Design the upper skin of a drone's right wing. It is bonded to ribs and webs that leave no panel wider than 47 mm.

Datum: leading edge at the root; x outboard, distances aft.
- Length 1,110 mm. Chord 228 at the root and 128 at the tip, where the nose is 51 further aft.
- Height above the chord line, in % of chord: 2.9 at 2, 6.7 at 10, 8.5 at 18, 9.7 at 38, 7.95 at 58, 6.3 at 68, then straight to the trailing edge.
- The lower skin meets it on the chord line.
- Two 14 mm bosses come through at x = 252, 25 and 160 aft.
- The aileron runs from x = 568 to 1,108. Its hinge is 152 aft at the inner end and 155 at the outer.

Loads: 900 Pa of suction at 3 g, and 30 K of warming in the sun, over plywood that hardly grows. 120 a year.

Sun, not lift, sets the thickness. Polycarbonate has a modulus of 2.3 GPa and grows by 54 millionths per kelvin more than plywood, so 30 K gives 3.7 MPa of compression. At 0.9 mm a 47 mm panel buckles at about 5.5 MPa. At 0.7 mm it would do so at 3.3. Suction of 900 Pa bows the same panel by less than 0.1 mm.

I form the skin over a plug and trim it on a router. Laminating would be stiffer, but takes hours in the mould for each skin.

The skin ends at the chord line, less 0.09 mm for its half of the glue. Its trailing edge is a blunt 0.5 mm, since a feather edge would chip.

The two boss holes are 15 mm, with 0.5 mm all round. The aileron's cut-out starts 1.5 mm inboard of it and runs out through the tip. Its long edge lies 0.8 mm ahead of the hinge, measured along the skin. Seen square to the chord line that is only 0.2 mm, since the hinge lies 2.9 mm under the sloping face. The inner corner has a radius of 1.6 mm.

The part in build123d (millimetres):

```python
"""Upper skin right. x is outboard, y forward and z up from the chord line; the leading edge at the root lies at x = 96, y = 106."""

import math
from functools import cache
from itertools import accumulate
from typing import NamedTuple
from build123d import *

BOND = 0.15
PLY = 3
DRAFT = 3
HULL_WALL = 1.2
WING_WALL = 0.9
STAB_WALL = 0.9
SEAM = 0.09  # half the glue line between two half shells
WING_UPPER = ((0, 0), (0.5, 1.35), (2, 2.9), (5, 4.75), (10, 6.7), (18, 8.5), (28, 9.55), (38, 9.7), (48, 9.15), (58, 7.95), (68, 6.3))
WING_LOWER = ((0, 0), (0.5, -1.15), (2, -2.15), (5, -3.05), (10, -3.65), (18, -3.9), (30, -3.55))
TAIL_SIDE = ((0, 0), (0.5, 1.25), (2, 2.4), (5, 3.55), (10, 4.7), (18, 5.6), (30, 6), (42, 5.8), (55, 4.95))
FIN_FULLNESS = 1.4  # the fin is thicker, for its servo
WING_Z = 133
INCIDENCE = 2.9
ROOT_X, TIP_X, ROOT_NOSE, TIP_NOSE, ROOT_CHORD, TIP_CHORD = 96, 1206, 106, 55, 228, 128
WING_EDGE = 0.6
PLUG, TAIL_PLUG = (24, 10, 11), (16, 7, 7)  # length, width, height of each half
BUSH_D = 9
BOSS_D = 14
STAB_Z, STAB_MIDDLE, STAB_TIP, STAB_NOSE, STAB_TIP_NOSE, STAB_CHORD, STAB_TIP_CHORD = 249, 74, 423, -594, -622, 126, 61
STAB_PLUG_Y = -645
STAB_BOLTS = ((-611, 256), (-690, 253.5))  # y and the height of the head's seat
FIN_TOP = 210
FIN_NOSE = -640
FIN_TOP_NOSE = -582
FIN_CHORD = 62
FIN_TOP_CHORD = 139
AILERON_LINE = ((664, -46), (1204, -49))
AILERON_HINGES = (690, 726, 955, 1180)
ELEVATOR_LINE = ((76, -687), (STAB_TIP, -659))
ELEVATOR_HINGES = (98, 134, 230, 320)
RUDDER_LINE = ((11.5, -676), (149, -676))
RUDDER_HINGES = (30, 110, 132)
HINGE_COVER = 2
ELEVATOR_COVER = 1.5
HINGE_GAP = 0.8
END_GAP = 1.5
HORN_R = 21
HORN_T = 2
SERVO_T = 13
ARM_R = 17
ARM_X = 4.1
BALL_OUT = 4
FRAME_X = (-33, 13)
FRAME_Y = (-27, 13)
BOOM_X = 348
BOOM_BOLTS = ((80, 148.5), (-55, 142))
COLLAR_NECK = 18
BOOM_PLUG_Y = -9
AILERON_RIB, ELEVATOR_RIB, RUDDER_RIB = 668.5, 76.5, 89.5


def tan(degrees):
    return math.tan(math.radians(degrees))


def solve(f, a, b):
    """Where f changes its sign between a and b."""
    rising = f(a) < 0
    for _ in range(32):
        mid = (a + b) / 2
        a, b = (mid, b) if (f(mid) < 0) == rising else (a, mid)
    return mid


def facing_up(face):
    return face if face.normal_at().Z > 0 else -face


@cache
def foil_curve(table):
    """A section's points with their directions and running lengths, for a chord of 100."""
    points = [Vector(-s, h) for s, h in table]
    runs = [0, *accumulate((b - a).length for a, b in zip(points, points[1:]))]
    ends = [Vector(0, math.copysign(1, table[1][1])), (Vector(-100, 0) - points[-1]).normalized()]
    curve = Edge.make_spline(points, ends, parameters=runs, scale=False)
    return points, [ends[0], *(curve.tangent_at(p) for p in points[1:-1]), ends[1]], runs


def foil_side(table, nose, chord, depth=0):
    """The curved front of one side as (y, z), depth under the paint, and the direction of the straight behind it."""
    points, ways, runs = foil_curve(table)
    side = math.copysign(1, table[1][1])
    spots = [Vector(nose, 0) + p * (chord / 100) + Vector(-w.Y, w.X) * (side * depth) for p, w in zip(points, ways)]
    return Edge.make_spline(spots, [ways[0] * ((spots[1] - spots[0]).length / runs[1]), ways[-1] * (chord / 100)], parameters=runs, scale=False), ways[-1]


def scaled(table, factor):
    return tuple((s, h * factor) for s, h in table)


def lines(*points):
    return [Edge.make_line(a, b) for a, b in zip(points, points[1:])]


def foil(upper, lower, nose, chord, depth=0, edge=0):
    """A whole section as (y, z); edge is the thickness of a blunt trailing edge."""
    (top, a), (bottom, b) = foil_side(upper, nose, chord, depth), foil_side(lower, nose, chord, depth)
    p, q = top @ 1, bottom @ 1
    tail = p + a * ((q - p).cross(b).Z / a.cross(b).Z)
    return facing_up(Face(Wire([top, *lines(p, *((tail + Vector(0, edge / 2), tail - Vector(0, edge / 2)) if edge else (tail,)), q), bottom])))


class Panel(NamedTuple):
    """A straight-tapered wing in its own frame: x along the span, y forward, z = 0 on the chords."""
    span: tuple
    nose: tuple
    chord: tuple
    tables: dict
    wall: float
    place: Location
    edge: float = 0

    def at(self, x):
        k = max(abs(x) - self.span[0], 0) / (self.span[1] - self.span[0])
        return self.nose[0] + (self.nose[1] - self.nose[0]) * k, self.chord[0] + (self.chord[1] - self.chord[0]) * k

    def tail(self, x):
        return self.at(x)[0] - self.at(x)[1]

    def slope(self, side):
        s, h = self.tables[side][-1]
        return h / (100 - s)

    def height(self, x, y, side, depth=0):
        curve, way = foil_side(self.tables[side], *self.at(x), depth)
        end = curve @ 1
        return end.Y + (y - end.X) * way.Y / way.X if y <= end.X else (curve @ solve(lambda t: (curve @ t).X - y, 0, 1)).Y

    def section(self, x, depth=0, edge=0):
        return foil(self.tables[1], self.tables[-1], *self.at(x), depth, edge)

    def core(self, x):
        """What fits between the skins."""
        return self.section(x, self.wall + BOND)

    def aft(self, x, side):
        """The direction of a skin behind its curved front."""
        return (Vector(self.tail(x), self.edge * (side > 0)) - foil_side(self.tables[side], *self.at(x))[0] @ 1).normalized()

    def half(self, x, side, depth=0, skirt=0):
        """One side of the section, down to the chord or to a skirt beyond it."""
        curve, way = foil_side(self.tables[side], *self.at(x), depth)[0], self.aft(x, side)
        tail = curve @ 1 + way * ((-side * skirt - (curve @ 1).Y) / way.Y)
        foot = [curve @ 0 + Vector(skirt * tan(DRAFT), -side * skirt)] if skirt else []
        return Face(Wire([curve, *lines(curve @ 1, tail, *foot, curve @ 0)]))

    def skin(self, x, side):
        (outer, _), (inner, _), way = *(foil_side(self.tables[side], *self.at(x), depth) for depth in (0, self.wall)), self.aft(x, side)
        blunt = [Vector(self.tail(x), self.edge)] if self.edge and side > 0 else []
        tails = [*blunt, Vector(self.tail(x), 0), inner @ 1 - way * ((inner @ 1).Y / way.Y)]
        return Face(Wire([outer, *lines(outer @ 1, *tails, inner @ 1), inner, *lines(inner @ 0, outer @ 0)]))


WING = Panel((ROOT_X, TIP_X), (ROOT_NOSE, TIP_NOSE), (ROOT_CHORD, TIP_CHORD), {1: WING_UPPER, -1: WING_LOWER}, WING_WALL, Pos(0, 0, WING_Z) * Rot(INCIDENCE, 0, 0), WING_EDGE)
STAB = Panel((STAB_MIDDLE, STAB_TIP), (STAB_NOSE, STAB_TIP_NOSE), (STAB_CHORD, STAB_TIP_CHORD), {s: scaled(TAIL_SIDE, s) for s in (1, -1)}, STAB_WALL, Pos(0, 0, STAB_Z))
FIN = Panel((0, FIN_TOP), (FIN_NOSE, FIN_TOP_NOSE), (FIN_CHORD, FIN_TOP_CHORD), {s: scaled(TAIL_SIDE, s * FIN_FULLNESS) for s in (1, -1)}, HULL_WALL, Rot(0, -90, 0))


def spot(place, x=0, y=0, z=0):
    """A point of a frame, in the frame that this lies in."""
    return (place * Pos(x, y, z)).position


def way(place, x=0, y=0, z=0):
    return spot(place, x, y, z) - place.position


class Control(NamedTuple):
    """A control surface on its panel, hinged under the upper skin and worked by a servo on the other side."""
    panel: Panel
    line: tuple
    hinges: tuple
    servo: Location
    cover: float = HINGE_COVER

    @property
    def drop(self):
        return self.panel.wall + self.cover

    @property
    def frame(self):
        """x along the hinge, z square to the upper face."""
        slope, (x0, _), (x1, _) = self.panel.slope(1), *self.line
        up = Vector(slope * (self.panel.tail(x1) - self.panel.tail(x0)) / (x1 - x0), -slope, 1).normalized()
        a, b = (Vector(x, y, slope * (y - self.panel.tail(x)) - self.drop / up.Z) for x, y in self.line)
        return Plane(a, b - a, up).location

    def run(self, x):
        """How far along the hinge a place of the span lies."""
        return (x - self.line[0][0]) / way(self.frame, x=1).X

    def face(self, side, depth=0):
        """The plane of the upper or lower face, in the hinge's frame."""
        (x0, _), (x1, _) = self.line
        a, b, c = (spot(self.frame.inverse(), x, self.panel.tail(x) + y, self.panel.slope(side) * y - side * depth) for x, y in ((x0, 0), (x1, 0), (x0, 10)))
        return Plane(a, b - a, (b - a).cross(c - a))

    def level(self, side, x, y, depth=0):
        plane = self.face(side, depth)
        return plane.origin.Z - ((x - plane.origin.X) * plane.z_dir.X + (y - plane.origin.Y) * plane.z_dir.Y) / plane.z_dir.Z

    def edge(self, side, x, ahead=HINGE_GAP):
        """y and z where a skin meets the plane that lies so far ahead of the hinge."""
        a, b = (spot(self.frame, run, ahead, self.level(side, run, ahead)) for run in (0, 100))
        p = a + (b - a) * ((x - a.X) / (b.X - a.X))
        return p.Y, p.Z

    def ahead(self, x):
        """All that lies ahead of the hinge spar, as (y, z)."""
        a, b = (Vector(*self.edge(side, x, HINGE_GAP + PLY + BOND)) for side in (1, -1))
        a, b = a + (a - b), b + (b - a)
        return outline((a.X, a.Y), (b.X, b.Y), (b.X + 300, -40), (a.X + 300, 40), (a.X + 20, 40))

    @property
    def arm_ball(self):
        return self.servo * Pos(ARM_X + BALL_OUT, 0, -ARM_R)

    @property
    def horn(self):
        """The horn's place in the hinge's frame: it stands in line with the servo's arm."""
        run = solve(lambda run: spot(self.frame, run, 0, -HORN_R).X - self.arm_ball.position.X, 0, 500) - BALL_OUT - HORN_T / 2
        span = way(self.frame.inverse(), x=1)
        return Pos(round(run, 1), 0) * Rot(0, 0, round(math.degrees(math.atan2(span.Y, span.X)), 1))

    @property
    def horn_ball(self):
        return self.frame * self.horn * Pos(HORN_T / 2 + BALL_OUT, 0, -HORN_R)


def servo_bay(rib_x, y, z, tilt=0):
    """A servo's place, with its frame bonded to the outer face of a rib."""
    return Pos(rib_x + PLY / 2 + BOND - FRAME_X[0], y, z) * Rot(tilt, 0, 0)


AILERON = Control(WING, AILERON_LINE, AILERON_HINGES, servo_bay(AILERON_RIB, -6, 1.4, -INCIDENCE))
ELEVATOR = Control(STAB, ELEVATOR_LINE, ELEVATOR_HINGES, servo_bay(ELEVATOR_RIB, -645, -3.9), ELEVATOR_COVER)
RUDDER = Control(FIN, RUDDER_LINE, RUDDER_HINGES, servo_bay(RUDDER_RIB, -638.5, -2.3))


def outline(*points):
    """A flat face with these corners."""
    area = sum(a[0] * b[1] - a[1] * b[0] for a, b in zip(points, points[1:] + points[:1]))
    return Face(Wire.make_polygon(points if area > 0 else points[::-1]))


def between(x0, x1, y0, y1):
    return outline((x0, y0), (x1, y0), (x1, y1), (x0, y1))


def rounded(face, radius):
    return face.fillet_2d(radius, face.vertices())


def disc(x, y, d):
    return Pos(x, y) * Face(Wire.make_circle(d / 2))


def opening(x, y, width, height, corner):
    return rounded(between(x - width / 2, x + width / 2, y - height / 2, y + height / 2), corner)


def cut_out(control, side):
    """Where a control surface lies, as (x, y)."""
    x0, x1 = control.line[0][0] - END_GAP, control.line[1][0] + END_GAP
    x0, x1 = (x0 - 20, x1) if control is RUDDER else (x0, x1 + 20)
    (y0, _), (y1, _) = control.edge(side, x0), control.edge(side, x1)
    return rounded(outline((x0, y0), (x1, y1), (x1, y1 - 80), (x0, y0 - 80)), 1.6)


def servo_opening(control):
    x, y, _ = spot(control.servo, 0, 0, -SERVO_T / 2)
    return rounded(between(x + FRAME_X[0] - 0.3, x + FRAME_X[1] + 0.3, y + FRAME_Y[0] - 0.4, y + FRAME_Y[1] + 0.4), 2)


def skin_holes(panel, side):
    """Openings for the blocks' bosses, and for bushes, plugs and servos, as (x, y)."""
    x, bolts = (BOOM_X, BOOM_BOLTS) if panel is WING else (0, STAB_BOLTS)
    under = lambda y: spot(panel.place.inverse(), x, y, spot(panel.place, x, y, panel.height(x, y, side)).Z).Y
    boss = lambda y: disc(x, y, BOSS_D + 1) if side > 0 else opening(x, y, COLLAR_NECK + 1, BOSS_D + 1, 3.5) if panel is WING else disc(x, y, BUSH_D + 0.8)
    holes = [boss(under(y)) for y, _ in bolts]
    if side < 0:
        (length, width, _), y = (PLUG, under(BOOM_PLUG_Y)) if panel is WING else (TAIL_PLUG, STAB_PLUG_Y)
        holes.append(rounded(between(x - width / 2 - 0.7, x + width / 2 + 0.7, y - length / 2 - 0.7, y + length / 2 + 0.7), 1.6))
        holes += [servo_opening(AILERON)] if panel is WING else [servo_opening(ELEVATOR), servo_opening(ELEVATOR).mirror(Plane.YZ)]
    return holes


def skin_stations(panel):
    return panel.span if panel is WING else (-STAB_TIP, -STAB_MIDDLE, STAB_MIDDLE, STAB_TIP)


def skin_notches(panel, side):
    return [cut_out(AILERON, side)] if panel is WING else [cut_out(ELEVATOR, side), cut_out(ELEVATOR, side).mirror(Plane.YZ)]


@cache
def skin(panel_name, side):
    panel = {"wing": WING, "stabiliser": STAB}[panel_name]
    with BuildPart() as p:
        loft([Plane.YZ.offset(x) * panel.skin(x, side) for x in skin_stations(panel)], ruled=True)
        split(bisect_by=Plane.XY.offset(side * SEAM), keep=Keep.TOP if side > 0 else Keep.BOTTOM)
        for face in skin_notches(panel, side) + skin_holes(panel, side):
            extrude(face, amount=40, both=True, mode=Mode.SUBTRACT)
    return p.part


result = skin('wing', 1)
```
